A suction hood narrows from a wide, flat mouth to a round pipe. This piece is the right half of that transition; a mirrored half is welded to it on the centre plane.

Datum: the middle of the roof's sheet where roof and transition meet, in a vertical plane across the machine.
- Pipe: 152.4 outside, wall 3. Its end is centred 147 aft and 45 up, and its axis rises aft at 46 degrees.
- Roof: its crown is flat to 86 from the centre, then curves down toward the floor.
- Floor: a flat plate, its top 73.5 below the datum at the joint and rising 13 degrees aft. Its edge is 189 from the centre at the joint, 145 after 87 mm up the slope, 75 after 159, and ends at 182.

Stones of 50 mm and wet grit fly through. Pushing loads the half with 1 kN. All joints are welded; 25 a year, so no forming tools.

A shape that can be rolled from one flat blank needs no tool. So the side is a U of constant section, set at 32 degrees to the pipe's axis: it flares outward as it runs forward. Flat triangles at top and bottom fill the space to the centre plane.

The U is bent to two radii, 46 near the flats and 78 round the belly, measured in the middle of the sheet. Together they turn 180 degrees and meet the round pipe at one end and the roof's 86 mm flat at the other. Splitting the transition on the centre plane keeps each half open, so it comes off the rolls.

Stainless 304 of 4.76 mm stands wet grit and stones, and welds to the thinner pipe. The ends are trimmed about 1 mm short of pipe and roof planes. At the pipe that leaves an open gap of about 1 mm for the seam. At the roof's crown the sheet turns up by 41 degrees, so the square-cut edges meet at their outer corners and leave a V on the inside. That seam is laid from within, before the floor goes on.

The model, in CadQuery:

```python
"""Right funnel."""

import math
import cadquery as cq

T5 = 4.76
T6 = 6.35
TUBE_FOOT = (-1105, 176)
TUBE_SLOPE = 46
TUBE_D = 152.4
HOOD_T, COLLAR_END, MITRE, ROLL_FLAT = T5, -38, (-1278, 103.5), 5
NECK_GAP = 0.9
FUNNEL_GAP = 1.1
FUNNEL_FLARE, FUNNEL_CORNER, FUNNEL_SHIFT = 32, (46, 40), 3
SOLE_LOW = 1
HOOD_HEEL, HOOD_RISE = (-1355, SOLE_LOW + T6), 13
FUNNEL_RIM = 2


def sin(degrees):
    return math.sin(math.radians(degrees))


def cos(degrees):
    return math.cos(math.radians(degrees))


def side(point, lean=0):
    """A place at a point of the side view."""
    return cq.Location((point[0], 0, point[1]), (0, 1, 0), lean)


def turned(axis, angle):
    return cq.Location((0, 0, 0), axis, angle)


def raised(height):
    return cq.Location((0, 0, height))


TUBE = side(TUBE_FOOT, 90 - TUBE_SLOPE)


def rolled(plane, start, run):
    """A line that sets off along x and goes through straights and clockwise bends (radius, angle)."""
    (x, y), way = start, 0
    line = cq.Workplane(plane).moveTo(x, y)
    for step in run:
        if isinstance(step, tuple):
            radius, angle = step
            cx, cy = x + radius * sin(way), y - radius * cos(way)
            middle = way - angle / 2
            way -= angle
            x, y = cx - radius * sin(way), cy + radius * cos(way)
            line = line.threePointArc((cx - radius * sin(middle), cy + radius * cos(middle)), (x, y))
        else:
            x, y = x + step * cos(way), y + step * sin(way)
            line = line.lineTo(x, y)
    return line


IN_HOOD = side((-MITRE[0], -MITRE[1]))
HOOD_SLOPE = side(HOOD_HEEL, -HOOD_RISE)
HOOD_BOTTOM = IN_HOOD * HOOD_SLOPE * raised(HOOD_T)


def trimmed(body, *planes):
    """What lies above all the planes."""
    for plane in planes:
        body = body.intersect(cq.Workplane(plane).rect(2000, 2000).extrude(1000))
    return body


def sheet_metal(skin):
    """Sheet of the hood's thickness about a middle surface."""
    sheets = []
    for face in skin.vals():
        inner = [f for f in face.thicken(-HOOD_T / 2).Faces() if f.distance(face) > HOOD_T / 4]
        sheets += [f.thicken(-HOOD_T) for f in inner]
    return cq.Workplane("XY").newObject(sheets).combine()


r, (corner, turn), reach = (TUBE_D - HOOD_T) / 2, FUNNEL_CORNER, 120
belly = (r - corner * (1 - cos(turn)) - ROLL_FLAT * sin(turn)) / cos(turn)
run = [reach, FUNNEL_CORNER, ROLL_FLAT, (belly, 180 - 2 * turn), ROLL_FLAT, FUNNEL_CORNER, reach]
neck = IN_HOOD * TUBE * raised(COLLAR_END)
section = cq.Plane(neck * turned((1, 0, 0), FUNNEL_FLARE) * turned((0, 0, 1), 90) * raised(80))
core = trimmed(
    rolled(section, (FUNNEL_SHIFT - reach, r), run).close().extrude(-450),
    cq.Plane(neck * turned((1, 0, 0), 180) * raised(NECK_GAP)),
    cq.Plane(origin=(FUNNEL_GAP, 0, 0), xDir=(0, 1, 0), normal=(1, 0, 0)),
    cq.Plane(origin=(0, 0.05, 0), xDir=(0, 0, 1), normal=(0, 1, 0)),
    cq.Plane(HOOD_BOTTOM * raised(FUNNEL_RIM)),
)
# the rolled faces run along the section's normal, the trimmed ends do not
skin = core.faces().filter(lambda f: abs(f.normalAt().dot(section.zDir)) < 1e-4)
funnel = sheet_metal(skin)

result = funnel
```
